- Purpose: in a small stapler's magazine, keep the sliding staple pusher from lifting off the floor.
- Datum: the pivot axis, with the magazine level.
- Front support: an upright tab, 45.1 to 44.5 mm ahead, with a 1.35 mm hole 1.7 mm below the pivot.
- Rear support: a 1.35 mm hole in the floor, 0.8 mm behind the pivot. The floor lies between 3.4 and 4.0 mm below it.
- The 2 mm pivot pin crosses above the rear hole and may hold this part in, but must not be touched in normal running.
- The driver blade passes 45.8 mm ahead.
- The pusher has a groove 1.4 mm wide and slides about 30 mm, unlubricated. It lifts with up to 0.5 N anywhere along the way.
- Indoor air, sometimes damp.
- 200,000 a year.

A straight run with one bend is enough. The tip lies in the tab and the foot is pressed into the floor hole, where the pivot pin above would keep it from coming out if it ever worked loose. No fastener is needed.

I choose 1.2 mm stainless 304 wire, cut, bent once and tumbled. It needs no plating that a sliding pusher could wear off. The tab's 1.35 hole leaves 0.15 of play for threading it in.

Stiffness is ample: 0.5 N at the middle of a 45 mm span bends it 0.5 x 45³/(48 x 195,000 x 0.102) = 0.05 mm.

The bend has a centre-line radius of 1.6 mm. It also carries the wire down and away beneath the pin, with 0.2 mm of air at rest. The foot reaches 0.6 mm through the floor. The tip ends 45.4 ahead, 0.3 beyond the tab and 0.4 short of the blade.

The floor itself must hold the foot. Loose in a 1.35 hole, it would let the rear end rise 0.2 mm when the pusher lifts, and rest on the pin, which must not be touched in normal running. So I ask the magazine's designer to bring the floor hole down from 1.35 to 1.15 mm, measured after plating, and the foot is pressed in, to a stop that keeps the 0.2 mm of air. The rod is tumbled until its ends are rounded by 0.1 mm, as a square-cut foot would land on the smaller hole's rim. Even at a contact pressure of 100 MPa and a friction of 0.1, the floor then holds it with π x 1.2 x 0.6 x 100 x 0.1 = 23 N, against a lift of 0.5 N. The tab's hole stays at 1.35.

The part in FreeCAD (millimetres):

```python
"""Guide rod. Its tip lies in the magazine's tab and its foot is pressed into a 1.15 hole in the floor, clear of the pivot pin over it."""

import math

import FreeCAD as App
import Part
from FreeCAD import Vector

ROD_D = 1.2
ROD_Z = -1.7
ROD_FRONT = -45.4
ROD_REAR = 0.8
ROD_FOOT = -4.6
ROD_BEND = 1.6
END_R = 0.1  # from tumbling; leads the foot into its hole

tip = Vector(ROD_FRONT, 0, ROD_Z)
bend_start = Vector(ROD_REAR - ROD_BEND, 0, ROD_Z)
bend_end = Vector(ROD_REAR, 0, ROD_Z - ROD_BEND)
foot = Vector(ROD_REAR, 0, ROD_FOOT)

bend_centre = Vector(ROD_REAR - ROD_BEND, 0, ROD_Z - ROD_BEND)
bend_middle = bend_centre + Vector(1, 0, 1) * (ROD_BEND * math.sqrt(0.5))

path = Part.Wire([
    Part.LineSegment(tip, bend_start).toShape(),
    Part.Arc(bend_start, bend_middle, bend_end).toShape(),
    Part.LineSegment(bend_end, foot).toShape(),
])

profile = Part.Wire([Part.makeCircle(ROD_D / 2, tip, Vector(1, 0, 0))])
rod = path.makePipeShell([profile], True, False)

end_edges = [
    e for e in rod.Edges
    if abs(e.CenterOfMass.x - ROD_FRONT) < 0.01
    or abs(e.CenterOfMass.z - ROD_FOOT) < 0.01
]
result = rod.makeFillet(END_R, end_edges)

Part.show(result)
```
